- Needed: 36,000 a year, one at each end of a reducer's crankshafts.
- It keeps a caged roller set from wandering off its eccentric.
- Datum: crank axis. The washer sits on a 17.02 mm journal, in a 1 mm gap between the eccentric's end face and a tapered bearing's cone. A relief groove in the journal, 16.6 mm across, takes up the 0.9 mm of that gap next to the eccentric.
- The cage runs 1.5 mm off the axis; its end flange is 27 mm inside and 35 outside.
- A disc with a 36 mm bore, also 1.5 mm off the axis, orbits beside it and must not rub.
- The bearing pushes about 6 kN through the washer in an emergency stop. The cage rubs lightly at about 350 rpm, in grease.

The offset sets the outside diameter from both sides. The cage's inner edge swings out to 15 mm from the crank axis, so the washer must reach further than that. The disc's bore comes in to 18 - 1.5 = 16.5 mm, so it must stop short of that. At 32 mm across and centred, it overlaps the cage by at least 1 mm and clears the disc by 0.5.

The bore is 17.2 mm, an easy slip over the journal. Only 0.1 mm of the washer's thickness rides on the full journal. If a rounded stamped edge lets it drop into the relief groove, it sits (17.2 - 16.6) / 2 = 0.3 mm off centre, and still overlaps the cage by 0.7 mm and clears the disc by 0.2. The thickness is 1 mm, to fill the gap and pass the bearing's thrust straight into the eccentric.

A cage rubbing on soft steel would wear it, so the washer is stamped from hardened spring steel strip. That avoids a separate hardening step, which could warp so thin a ring. Both faces are ground flat. It is the same either way up.

The part in FreeCAD (millimetres):

```python
"""Thrust washer."""

import FreeCAD as App
import Part
from FreeCAD import Vector

TAPER_BORE = 17
SLIP = 0.2
WASHER_D, WASHER_T = 32, 1
bore = TAPER_BORE + SLIP
d = WASHER_D
thick = WASHER_T

ring = Part.makeCylinder(d / 2, thick).cut(Part.makeCylinder(bore / 2, thick))

result = ring
Part.show(result)
```
